Inside a drone's camera head this part hangs on the pitch axis and keeps three cameras and a 1,200 m rangefinder aimed alike. From that axis at mid-width, as (x left, z up) in mm, barrels of 19.4 at (−5.4, −9.7) and 10.3 at (−12.3, 16.3) and a 13.2 x 9.2 rangefinder at (8.4, 16.6) have shoulders 10.7 ahead, and an 11 square camera sits 14 ahead at (15.4, −10.5), its lead leaving its back at (11.8, −10.5); the drive's face is at x 16.6, with a 9 mm spigot, three M1.6 threads at radius 7.6 (one straight behind the axis) and a lead 7 ahead, and a 7 x 2.5 bearing is centred at x −23. M1.6 screws enter through the housing's sides 12.3 ahead at z ±9, the housing is 49.7 x 54 inside with bosses beyond x ±18, z ±20, the modules weigh 82 g, the drive peaks at 0.025 N·m, and 8,000 are needed yearly.

Aim is lost when modules sit on separate parts, so one plate carries all four, and its own two ears carry the pivots. The housing then only covers them.

The plate is 3.3 mm thick, from 10.7 to 14 mm ahead of the axis. Its rear face seats the two larger cameras and the rangefinder, and its front face the small one, so two faces set every direction. The openings leave 0.04 to 0.17 mm a side round the barrels, so they centre the three modules seated from behind while their glue sets.

The drive's ear is about 1.9 mm thick, with a reamed 9 mm hole for the spigot, three countersunk holes and one for the lead. The other ear has a 7.02 mm reamed seat, in which the bearing is bonded.

The corners are cut back to clear the housing's bosses. The cuts' inner corners are rounded to 4 mm, which leaves a web of 1.2 mm beside the 10.3 mm barrel's opening and clears the bosses by 1.4 mm. Rounded to 2.5 mm, they would leave only 0.6 mm there, where die-casting wants about 1 mm. Four M1.6 threads in the side edges hold the housing.

Die-cast A380 is stiff, carries heat away from the modules and forms plate and ears in one shot; the holes in its ears and side edges are machined. The drive's face is machined too: it runs 21 mm along the die's pull, and with no draft it would drag. It is cast with 1.2° of draft and 0.3 mm of stock at the ear's tip, since a casting of this size can stray by 0.25 mm. That makes 0.75 mm at the plate. The face is then milled flat at x 16.6, to 0.2 mm short of the plate.

The model, in FreeCAD:

```python
"""Optical frame."""

import math

import FreeCAD as App
import Part
from FreeCAD import Vector

HEAD_W = 52.6
HEAD_H = 57
HEAD_WALL = 1.2
THERMAL = (-12.3, 16.3)
STARLIGHT = (-5.4, -9.7)
WIDE = (15.4, -10.5)
RANGER_AXIS = (8.4, 16.6)
SIDE_SCREW = (12.3, 9)
FRAME_Y = (10.7, 14)
YOKE_X = (27, 33)
DRIVE_L = 10.4
DRIVE_SCREW_R = 7.6
DRIVE_LEAD_R = 7
DRIVE_BEARING = (4, 7, 2.5)
DRIVE_PILOT = (9, 1.5)

TOP_VIEW = App.Placement()
FRONT_VIEW = App.Placement(Vector(), App.Rotation(Vector(1, 0, 0), 90))  # u is x, v is z, heights run toward the nose
SIDE_VIEW = App.Placement(Vector(), App.Rotation(Vector(1, 1, 1), 120))  # u is y, v is z, heights run toward +x


def outline(points, height):
    """A closed outline through (u, v) or (u, v, corner radius)."""
    corners = []
    for k, (u, v, *radius) in enumerate(points):
        here = Vector(u, v, height)
        if radius:
            a, b = ((Vector(p[0], p[1], height) - here).normalize() for p in (points[k - 1], points[(k + 1) % len(points)]))
            half = math.acos(a.dot(b)) / 2
            reach = radius[0] / math.tan(half)
            middle = here + (a + b).normalize() * (radius[0] * (1 / math.sin(half) - 1))
            corners.append((here + a * reach, middle, here + b * reach))
        else:
            corners.append((here,))
    edges = []
    for corner, following in zip(corners, corners[1:] + corners[:1]):
        if len(corner) > 1:
            edges.append(Part.Arc(*corner).toShape())
        edges.append(Part.LineSegment(corner[-1], following[0]).toShape())
    return Part.Wire(edges)


def inset(points, by):
    """The counterclockwise, rounded outline moved inward all round."""
    moved = []
    for k, (u, v, radius) in enumerate(points):
        here = Vector(u, v, 0)
        before, after = points[k - 1], points[(k + 1) % len(points)]
        a = (here - Vector(before[0], before[1], 0)).normalize()
        b = (Vector(after[0], after[1], 0) - here).normalize()
        shift = Vector(-a.y - b.y, a.x + b.x, 0) * (by / (1 + a.dot(b)))
        moved.append((u + shift.x, v + shift.y, radius - math.copysign(by, a.cross(b).z)))
    return moved


def rect(w, l, r, at):
    return [(at[0] + a * w / 2, at[1] + b * l / 2, r) for a, b in ((1, -1), (1, 1), (-1, 1), (-1, -1))]


def symmetric(half):
    """An outline from its half at u >= 0."""
    return [*half, *((-u, *rest) for u, *rest in reversed(half))]


def polar(r, angle):
    return r * math.cos(math.radians(angle)), r * math.sin(math.radians(angle))


def pad(points, z0, z1, draft, on):
    """The outline at z0, extruded to z1 and narrowing by the draft."""
    base = outline(points, z0)
    if draft:
        top = outline(inset(points, abs(z1 - z0) * math.tan(math.radians(draft))), z1)
        solid = Part.makeLoft([base, top], True, True)
    else:
        solid = Part.Face(base).extrude(Vector(0, 0, z1 - z0))
    return solid.transformed(on.toMatrix())


def post(d, y0, y1, at, draft):
    """A cored hole along y, d across at y0 and narrowing toward y1."""
    length = y1 - y0
    return Part.makeCone(d / 2, d / 2 - length * math.tan(math.radians(draft)), length,
                         Vector(at[0], y0, at[1]), Vector(0, 1, 0))


def drilled(at, along, d, depth, tap=0, tap_depth=0, countersink=0):
    """What a drill takes out, with its point, thread and countersink."""
    r = d / 2
    profile = [(r, 0), (r, depth), (0, depth + 0.6 * r), (0, 0)]
    if tap:
        profile[:1] = [(tap / 2, 0), (tap / 2, tap_depth), (r, tap_depth)]
    if countersink:
        profile[:1] = [(countersink / 2, 0), (r, countersink / 2 - r)]
    wire = Part.makePolygon([Vector(u, 0, v) for u, v in profile + profile[:1]])
    solid = Part.Face(wire).revolve(Vector(0, 0, 0), Vector(0, 0, 1), 360)
    place = App.Placement(Vector(*at), App.Rotation(Vector(0, 0, 1), Vector(*along)))
    return solid.transformed(place.toMatrix())


LEAD_BUSH = (1, 2.5, 3.2)
DRIVE_SEAT = DRIVE_BEARING[1] + 0.02
PITCH_BASE_X, IDLER_X, FRAME_X = YOKE_X[0] - DRIVE_L, (-24.5, -21.2), HEAD_W / 2 - HEAD_WALL - 0.4


def drive_screws(turn=90):
    return [polar(DRIVE_SCREW_R, turn + 120 * k) for k in range(3)]


def pilot_hole(at, along):
    """Centres a drive's base."""
    return drilled(at, along, DRIVE_PILOT[0], 3)


def optical_frame_holes():
    return [*(drilled((a * FRAME_X, -SIDE_SCREW[0], b * SIDE_SCREW[1]), (-a, 0, 0), 1.25, 4.2, 1.6, 3.4) for a in (1, -1) for b in (1, -1)),
            *(drilled((PITCH_BASE_X - 2.05, y, z), (1, 0, 0), 1.8, 2.75, countersink=3.5) for y, z in drive_screws(0)),
            pilot_hole((PITCH_BASE_X + 0.2, 0, 0), (-1, 0, 0)),
            drilled((PITCH_BASE_X + 0.5, -DRIVE_LEAD_R, 0), (-1, 0, 0), LEAD_BUSH[1], 3),
            drilled((IDLER_X[0], 0, 0), (1, 0, 0), DRIVE_SEAT, 4.4)]


def optical_frame_casting():
    y0, y1 = FRAME_Y
    z = HEAD_H / 2 - HEAD_WALL - 0.7
    frame = pad(symmetric([(16.6, -z, 1), (16.6, -18.8, 4), (FRAME_X, -18.8, 1), (FRAME_X, 18.8, 1), (16.6, 18.8, 4), (16.6, z, 1)]), y0, y1, 1.2, FRONT_VIEW)  # the inner corners keep a web beside the thermal camera
    frame = frame.cut([
        post(19.8, -y1 - 1, -y0 + 1, STARLIGHT, 1.5),
        post(10.6, -y1 - 1, -y0 + 1, THERMAL, 1.5),
        pad(rect(13.6, 9.6, 2, RANGER_AXIS), y1 + 1, y0 - 1, 1.5, FRONT_VIEW),
        post(4, -y1 - 1, -y0 + 1, (WIDE[0] - 3.6, WIDE[1]), 1.5),
    ])
    ear = [(-y0 - 0.5, -10.2), (-2, -9.8, 6), (10.6, -4, 4), (10.6, 4, 4), (-2, 9.8, 6), (-y0 - 0.5, 10.2)]
    drive_ear = pad(ear, PITCH_BASE_X - 3, PITCH_BASE_X + 1, 0, SIDE_VIEW).common(
        pad([(PITCH_BASE_X + 0.78, -12), (PITCH_BASE_X + 0.27, 12), (PITCH_BASE_X - 1.6, 12), (PITCH_BASE_X - 2.1, -12)], -12, 12, 0, TOP_VIEW))  # with draft and stock on the drive's face
    idler_ear = pad([(-y0 - 0.5, -5.4), (5, -5, 4.9), (5, 5, 4.9), (-y0 - 0.5, 5.4)], IDLER_X[0] - 1, IDLER_X[1] + 1, 0, SIDE_VIEW).common(
        pad([(IDLER_X[0] - 0.15, -12), (IDLER_X[1] + 0.3, -12), (IDLER_X[1] - 0.1, 6), (IDLER_X[0] + 0.15, 6)], -8, 8, 0, TOP_VIEW))
    return frame.fuse([drive_ear, idler_ear]).removeSplitter()


frame = optical_frame_casting()
frame = frame.cut(Part.makeBox(1, 22, 24, Vector(PITCH_BASE_X, 0.5 - 11, -12)))  # the drive's face is milled flat
frame = frame.cut(optical_frame_holes())

result = frame.removeSplitter()
Part.show(result)
```
